- Lets one person lift the drive end of a 33 kg line marking robot.
- Datum: x from the robot's centre plane, y from the drive axle (negative toward this end), z from the floor.
- It mounts under two horns of the plastic chassis. Their flat undersides lie at z = 100, from about x = ±94 to ±128 and from y = −88 to −50, less a 5 mm round along their edges, so that the flat begins at about y = −82.
- Each horn has two 3.3 mm pilot holes, 12 mm deep, at x = ±105, y = −73 and x = ±121, y = −70.
- Between the horns the chassis wall stands at y = −57. The horns' inner faces run from x = ±88 at y = −66 to x = ±94 at y = −88.
- A shell overhangs at z = 167.
- Load: 260 N upward in the middle of the grip.
- Leave at least 30 mm for gloved fingers.
- Wet grass, 5 to 45 °C; 2,000 a year.

The 260 N lift decides the layout. The feet lie under the horns, so lifting presses them against the chassis. The screws only stop the handle from tilting, with roughly 110 N each.

The bar bows out to y = −106 and leaves 36 mm behind it for fingers. It is an inverted channel, about 13 mm wide and 22.5 mm high in the middle, with 3.5 mm walls. That keeps the wall even for moulding; the price is that gloved fingers pull on its two open edges.

Taken as a beam over 190 mm, the bar sees 12.4 N m. With a section modulus of about 670 mm³ that is 18 MPa, which glass-filled PA6 carries easily, also when damp.

The underside rises 4 mm between the feet. The feet are 4.5 mm thick with 4.6 mm screw holes. The walls draw along z with 1 degree of draft, so the mould needs no slides.

The part in FreeCAD (millimetres):

```python
"""Handle."""

import math

import FreeCAD as App
import Part
from FreeCAD import Vector

WALL = 3.5  # of the bar
CLEAR = 4.6
HORN_Z = 100
HANDLE_FRONT, HANDLE_BACK, HANDLE_UNDER, HANDLE_TOP = [(46, -106), (91, -83)], [(87.5, -70), (43, -93)], 99.5, 122
HANDLE_FOOT, HANDLE_FOOT_T = [(80, -84), (127, -82), (127, -58), (80, -58)], 4.5
HANDLE_SCREWS = [(105, -73), (121, -70)]
SIDES = (-1, 1)


def both(half):
    """The points of the right half, and their mirror images on the left."""
    return [*half, *[(-x, *rest) for x, *rest in reversed(half)]]


def figure(points, z, inset, radius, taper=0):
    """A closed outline at height z, drawn in by inset and rounded at its corners, then drawn in by taper."""
    turning = sum(a[0] * b[1] - a[1] * b[0] for a, b in zip(points, [*points[1:], points[0]]))
    corners = [Vector(x, y, z) for x, y in (points if turning > 0 else points[::-1])]
    arcs = []
    for i, corner in enumerate(corners):
        u = (corner - corners[i - 1]).normalize()
        v = (corners[(i + 1) % len(corners)] - corner).normalize()
        nu, nv = Vector(-u.y, u.x, 0), Vector(-v.y, v.x, 0)  # inward
        turn = 1 if u.cross(v).z > 0 else -1
        # outer corners tighten as the outline narrows, inner corners widen
        r = radius - turn * taper
        tip = corner + (nu + nv) * ((inset + taper) / (1 + nu.dot(nv)))
        reach = r * math.tan(u.getAngle(v) / 2)
        start, end = tip - u * reach, tip + v * reach
        center = start + nu * (turn * r)
        middle = center + (tip - center).normalize() * r
        arcs.append((start, middle, end))
    edges = []
    for i, (start, middle, end) in enumerate(arcs):
        edges.append(Part.Arc(start, middle, end).toShape())
        edges.append(Part.LineSegment(end, arcs[(i + 1) % len(arcs)][0]).toShape())
    return Part.Wire(edges)


def drafted(points, inset, radius, z0, z1, angle):
    """The outline drawn from z0 to z1; true to size at z0, it narrows upward by angle."""
    taper = (z1 - z0) * math.tan(math.radians(angle))
    return Part.makeLoft([figure(points, z0, inset, radius), figure(points, z1, inset, radius, taper)], True, True)


def handle_arch():
    """The bar's underside rises between its feet."""
    foot, toe = HORN_Z - HANDLE_FOOT_T, HANDLE_FOOT[0][0]
    points = both([(toe, foot - 1), (toe, foot), (HANDLE_FRONT[0][0], HANDLE_UNDER)])
    outline = Part.makePolygon([Vector(x, 0, z) for x, z in [*points, points[0]]])
    return Part.Face(outline).extrude(Vector(0, -200, 0))


bar, foot = [*both(HANDLE_FRONT[::-1]), *both(HANDLE_BACK)[::-1]], HORN_Z - HANDLE_FOOT_T
handle = drafted(bar, 0, 4, foot, HANDLE_TOP, 1)
handle = handle.makeFillet(3, [e for e in handle.Edges if e.CenterOfMass.z > HANDLE_TOP - 0.01])
feet = [drafted([(side * x, y) for x, y in HANDLE_FOOT], 0, 5, foot, HORN_Z, 1) for side in SIDES]
handle = handle.multiFuse(feet).removeSplitter()
handle = handle.cut(drafted(bar, WALL, 1.5, foot - 1, HANDLE_TOP - WALL, 1))
handle = handle.cut(handle_arch())
for x, y in both(HANDLE_SCREWS):
    handle = handle.cut(Part.makeCylinder(CLEAR / 2, HANDLE_FOOT_T, Vector(x, y, foot)))

result = handle.removeSplitter()
Part.show(result)
```
